A ten-pole rotor core is built up from 84 equal layers, and we need that layer. The core is 42 mm long, in two equal packs on a shaft seat of 22.04 mm.

Each pack carries ten glued magnets with an inner radius of 18.3 mm. Each spans 32.5 degrees and is 2 mm thick at its edges. They must be evenly spaced without a jig. The stator has 12 slots, and the two packs must be set against each other so that cogging largely cancels. A ring lies at each end of the core, with ten 3 mm holes at R14.5, one of them at the same angle as a magnet's middle.

One shape has to serve for every layer: 840,000 a year.

84 layers in 42 mm means 0.5 mm electrical steel. At this number a progressive die pays. It stamps the sheets and locks them into packs with half-sheared pegs, so no glue or weld is needed. Bore and outline, 22 and 36.6 mm, are cut in one stroke and so run true.

Ten ribs, 0.8 mm wide and 0.6 mm high, stand between the magnets. The gap there is 3.5 degrees, or 1.1 mm, so each magnet has about 0.15 mm a side for glue.

Cogging with 12 slots and 10 poles repeats every 6 degrees, so the packs must differ by 3. Five pegs stand at R14.5, every 72 degrees. Five 2.1 mm holes lie on the same circle, 39 degrees back. When the rear pack is turned by 39 degrees, one pole plus 3, its holes take the front pack's last pegs. The same sheet thus sets the skew. The end ring's holes clear the last pegs.

The part in OpenSCAD (millimetres):

```openscad
// Rotor lamination.

$fn = 96;

LAMINATION_T = 0.5;
INTERLOCK_H = 0.25;
INTERLOCK_GRIP = 0.02;
POLES = 10;
SKEW = 3;
PACK_TURN = 360 / POLES + SKEW;  // so far the rear pack is turned, when its holes take the front pack's last pegs
CORE_D = 36.6;
CORE_BORE = 22;
CORE_RIB_W = 0.8;
CORE_RIB_H = 0.6;
CORE_RIB_R = 0.25;
CORE_PEG_R = 14.5;
CORE_PEG_D = 2;
CORE_HOLE = 2.1;
eps = 0.01;

module spaced(radius, count, start = 0) {
    for (k = [0 : count - 1])
        rotate(start + 360 * k / count)
            translate([radius, 0])
                children();
}

// A lamination of that outline, with half-sheared pegs behind and their pits in front.
module interlocked(radius, count, d) {
    difference() {
        linear_extrude(LAMINATION_T)
            children();
        translate([0, 0, -eps])
            spaced(radius, count)
                cylinder(d = d, h = INTERLOCK_H + eps);
    }
    translate([0, 0, LAMINATION_T - eps])
        spaced(radius, count)
            cylinder(d = d + INTERLOCK_GRIP, h = INTERLOCK_H + eps);
}

module rotor_outline() {
    circle(d = CORE_D, $fn = 360);
    spaced(CORE_D / 2, POLES, 180 / POLES)  // ribs that space the magnets
        offset(r = CORE_RIB_R)
            square([2 * CORE_RIB_H - 2 * CORE_RIB_R, CORE_RIB_W - 2 * CORE_RIB_R], center = true);
}

module sheet() {
    difference() {
        rotor_outline();
        circle(d = CORE_BORE, $fn = 360);
        spaced(CORE_PEG_R, POLES / 2, -PACK_TURN)
            circle(d = CORE_HOLE);
    }
}

interlocked(CORE_PEG_R, POLES / 2, CORE_PEG_D)
    sheet();
```
